Customers bolt their equipment to our robot through this plate. Each robot has two, 600 a year in all.

It lies on two parallel rails, 40 mm wide and 345 mm between centres, which stand 15 mm above the deck. M8 nuts slide along a slot in the middle of each rail, so the plate can be moved and then tightened. The two plates share 1,000 mm of rail, and customers want a gap between them.

Give at least 20 places for M8 bolts on a 50 mm grid. Nothing of our own may stand above the top face. One plate must be able to carry the whole 100 kg, even as a narrow load midway between the rails. It is used outdoors and handled often.

The load spans from rail to rail, so thickness decides. With 981 N midway on a 345 mm span, the weakest line is the hole row 25 mm from the middle: 72 N m on about 980 mm³, or 74 MPa. That leaves 6061-T6 roughly a threefold margin for bumps at 6 mm thick. At rest the plate sags at most about 3.4 mm, well short of the deck. That takes it as resting loosely on the rails' centre lines. In fact it bends over their inner edges, 305 mm apart, so even a threefold bump gives at most 3 × 3.4 × (305/345)³, or 7 mm. The screws, tight and 20 mm behind those edges, cut this to about 2 mm. Some 13 of the 15 mm stay free, enough for a customer's M8 nut, 6.8 mm high, with 3 mm of bolt end below it.

It measures 250 × 383 mm, so two fit on the rails with a wide gap and each stays just inside the rails' outer edges. The grid has 24 holes of 9 mm, in four rows of six.

Six M8 countersunk screws at 100 mm pitch hold it to the rails. Their 18 mm countersinks fit within the 6 mm thickness and keep the top flush.

It is laser cut, countersunk and powder coated. Outer corners are rounded at 8 mm for handling. One long edge has a notch 51 mm deep, which the stress above allows for.

The part in build123d (millimetres):

```python
"""Payload plate."""

from math import acos, sin, tan
from build123d import *

CLEAR = {3: 3.4, 4: 4.5, 5: 5.5, 6: 6.6, 8: 9, 10: 11}  # clearance holes
VIA = "via"  # marks the middle point of an arc in an outline
RAIL_Y = 172.5
PLATE_L = 250
PLATE_W = 383
PLATE_T = 6
GRID = 50
PLATE_NOTCH = (51, 61, 40)  # depth, half width at the edge and at the bottom
PLATE_HOLE = (8.5, 18)  # and its countersink
PLATE_SCREWS = [(2 * GRID * i, s * RAIL_Y) for i in (-1, 0, 1) for s in (-1, 1)]
CUT = Mode.SUBTRACT


def both(half):
    """A whole outline from its right half."""
    return [*half, *((-p[0], *p[1:]) for p in reversed(half) if p[0])]


def face_of(points):
    """A face from corners (x, y). A third value rounds the corner or, if negative, chamfers it; VIA makes it the middle of an arc."""
    spots, marks = [Vector(*p[:2]) for p in points], []
    for k, point in enumerate(points):
        here, how = spots[k], point[2] if len(point) > 2 else 0
        if not how or how == VIA:
            marks.append((here, how))
            continue
        back, on = (spots[k - 1] - here).normalized(), (spots[(k + 1) % len(spots)] - here).normalized()
        half = acos(back.dot(on)) / 2
        reach = how / tan(half) if how > 0 else -how
        crest = [(here + (back + on).normalized() * (how / sin(half) - how), VIA)] if how > 0 else []
        marks += [(here + back * reach, 0), *crest, (here + on * reach, 0)]
    edges = []
    for k, (here, how) in enumerate(marks):
        after, next_how = marks[(k + 1) % len(marks)]
        if how == VIA:
            edges.append(Edge.make_three_point_arc(marks[k - 1][0], here, after))
        elif next_how != VIA and (after - here).length > 1e-6:
            edges.append(Edge.make_line(here, after))
    return Face(Wire(edges))


def outline(points, mode=Mode.ADD):
    add(face_of(points), mode=mode)


def plan_of(half):
    """A whole outline seen from above, from its right half as (y, x)."""
    return [(p[1], p[0], *p[2:]) for p in reversed(both(half))]


depth, mouth, floor = PLATE_NOTCH
with BuildPart() as plate:
    with BuildSketch():
        half = [(PLATE_W / 2, PLATE_L / 2, 8), (PLATE_W / 2, -PLATE_L / 2, 8), (mouth, -PLATE_L / 2, 8), (floor, depth - PLATE_L / 2, 8)]
        outline(plan_of(half))
        with Locations((GRID / 2, 0)), GridLocations(GRID, GRID, 4, 6):
            Circle(CLEAR[8] / 2, mode=CUT)
    extrude(amount=-PLATE_T)
    with Locations(*PLATE_SCREWS):
        CounterSinkHole(PLATE_HOLE[0] / 2, PLATE_HOLE[1] / 2, counter_sink_angle=90)

result = plate.part
```
